Petrol vapour must not get from a drone's tank bay into the electronics next door. A plywood frame with a window separates them, and a 1.5 mm aluminium cover closes the window. We need the seal between the two.

Heights are from the chine, widths from the centreline. The window is 176 x 101 mm with 28 mm corners, its middle 90 mm up. The cover is 220 mm wide, starts 18 mm up with 15 mm corners, and follows the body's back 8 mm inside the skin's outer face. Six M4 screws clamp it, at ±42 mm and 26 up, ±102 and 90 up, ±42 and 152 up. The cover is to stand 2 mm off the frame, but nothing stops the screws there. Their nuts are knocked into the 6 mm frame from the tank side, with threads open to it, and the 5.5 mm barrels stand 0.9 mm out of its front.

The cover comes off whenever the tank is serviced. 300 a year.

The clamped gap is to be 2 mm, and the cover is thin, with screws 84 to 88 mm apart. A hard gasket would bow it between them. I use closed-cell nitrile rubber foam, 3 mm thick when free, so it is squeezed by a third and still follows a slightly bowed cover. Closed cells leave vapour no open path through the seal itself. Nitrile stands up to petrol; polyethylene foam swells and softens in it, and the vapour soaks through its cell walls.

The outline repeats the cover's edge and the window's, so all of the land between them seals: about 22 mm at the sides, 21 mm below, and only 11 mm at the window's upper corners, where the back curves in. The 10 mm screw holes lie within that land. In one piece it has no joints to leak. It is cut flat from sheet and bonded to the frame, so it stays put when the cover comes off.

At the screws, the seal needs two things of the frame's designer. The first is a stop that holds the gap at 2 mm: without one, the screws can pull the cover down onto the nuts' barrels, which leaves 0.9 mm, crushes the foam there by 70% and bows the cover. I ask for a metal spacer ring round each barrel, 2 mm thick, 10 mm outside and 6.5 mm inside, bonded to the frame. The seal's holes are 10 mm to take the rings, where the cover's 4.5 mm wouldn't even clear the barrels. That leaves at least 6.5 mm of foam between hole and window. Outside the two top holes only 1.6 mm is left, so the foam on the window's side must do the sealing. The screws are then nipped up only until the cover meets the rings.

Vapour can also creep through the nuts' threads, past the foam on the window's side, and out under the screw heads or between ring and cover. A sealing washer under each head would still leave the way between ring and cover. So the second thing I ask for is a closed metal cap over each nut on the tank side, 16 mm inside and 4 mm deep to clear its flange and the screw's end, bonded to the frame with fuel-proof sealant before the frame goes in.

The model, in FreeCAD, is of the seal alone, without the rings or caps:

```python
"""Tank bay seal, of closed-cell nitrile rubber foam, at its free thickness."""

import FreeCAD as App
import Part
from FreeCAD import Vector

HALF_WIDTH, BACK_HEIGHT = 168, 170
SECTION = [(1, 0), (0.86, 0.66), (0.68, 1), (0, 1)]  # from the chine to the middle, in shares of width and height
FRAME_WINDOW_R = 30
WALL_COVER_W = 220
WALL_COVER_Z = 18
WALL_COVER_GAP = 8
WALL_SCREW_AT, WALL_SEAL_T = [(42, 26), (102, 90), (42, 152)], 3
WALL_RING_D = 10  # the spacer rings round the nuts' barrels, which stop the cover
TANK_SECTION = (170, 95)
TANK_R = 25
TANK_Z = 90
LINER_T = 3
FORWARD = Vector(1, 0, 0)


def bezier(curve, t):
    weights = ((1 - t) ** 3, 3 * t * (1 - t) ** 2, 3 * t * t * (1 - t), t ** 3)
    y, z = (sum(w * p[i] for w, p in zip(weights, curve)) for i in (0, 1))
    return Vector(y, z, 0)


def heading(curve, t):
    return (bezier(curve, t + 1e-5) - bezier(curve, t - 1e-5)).normalize()


def left_of(curve, t):
    return Vector(0, 0, 1).cross(heading(curve, t))


def parallel(curve, by):
    """The curve that runs to the left of this one, by so much at its start, middle and end."""
    a, middle, b = (bezier(curve, t) + left_of(curve, t) * by for t in (0, 0.5, 1))
    u, v, rest = heading(curve, 0), heading(curve, 1) * -1, (middle - (a + b) * 0.5) * (8 / 3)
    turn = u.cross(v).z
    handles = a + u * (rest.cross(v).z / turn), b + v * (u.cross(rest).z / turn)
    return [(p.x, p.y) for p in (a, *handles, b)]


def body_section(wall):
    """The room under the back, so far under the skin's outside."""
    port = parallel([(HALF_WIDTH * y, BACK_HEIGHT * z) for y, z in SECTION], wall)
    # both sides run level into the middle, so one smooth curve spans the back
    poles = [Vector(0, y, z) for y, z in port[:3]] + [Vector(0, -y, z) for y, z in port[2::-1]]
    back = Part.BSplineCurve()
    back.buildFromPolesMultsKnots(poles, [4, 2, 4], [0, 1, 2], False, 3)
    return Part.Face(Part.Wire([back.toShape(), Part.makeLine(poles[-1], poles[0])]))


def tank_window():
    width, height = (size + 2 * LINER_T for size in TANK_SECTION)
    window = Part.makeBox(WALL_SEAL_T, width, height, Vector(0, -width / 2, TANK_Z - height / 2))
    corners = [e for e in window.Edges if e.BoundBox.XLength > WALL_SEAL_T / 2]
    return window.makeFillet(TANK_R + LINER_T, corners)


def wall_cover_outline():
    outline = body_section(WALL_COVER_GAP).extrude(FORWARD * WALL_SEAL_T)
    outline = outline.common(Part.makeBox(WALL_SEAL_T, WALL_COVER_W, BACK_HEIGHT,
                                          Vector(0, -WALL_COVER_W / 2, WALL_COVER_Z)))
    bottom_corners = [e for e in outline.Edges
                      if e.BoundBox.XLength > WALL_SEAL_T / 2 and e.CenterOfMass.z < WALL_COVER_Z + 1]
    return outline.makeFillet(FRAME_WINDOW_R / 2, bottom_corners)


rings = [Part.makeCylinder(WALL_RING_D / 2, WALL_SEAL_T, Vector(0, side * y, z), FORWARD)
         for y, z in WALL_SCREW_AT for side in (1, -1)]

seal = wall_cover_outline().cut([tank_window()] + rings)

result = seal
Part.show(result)
```
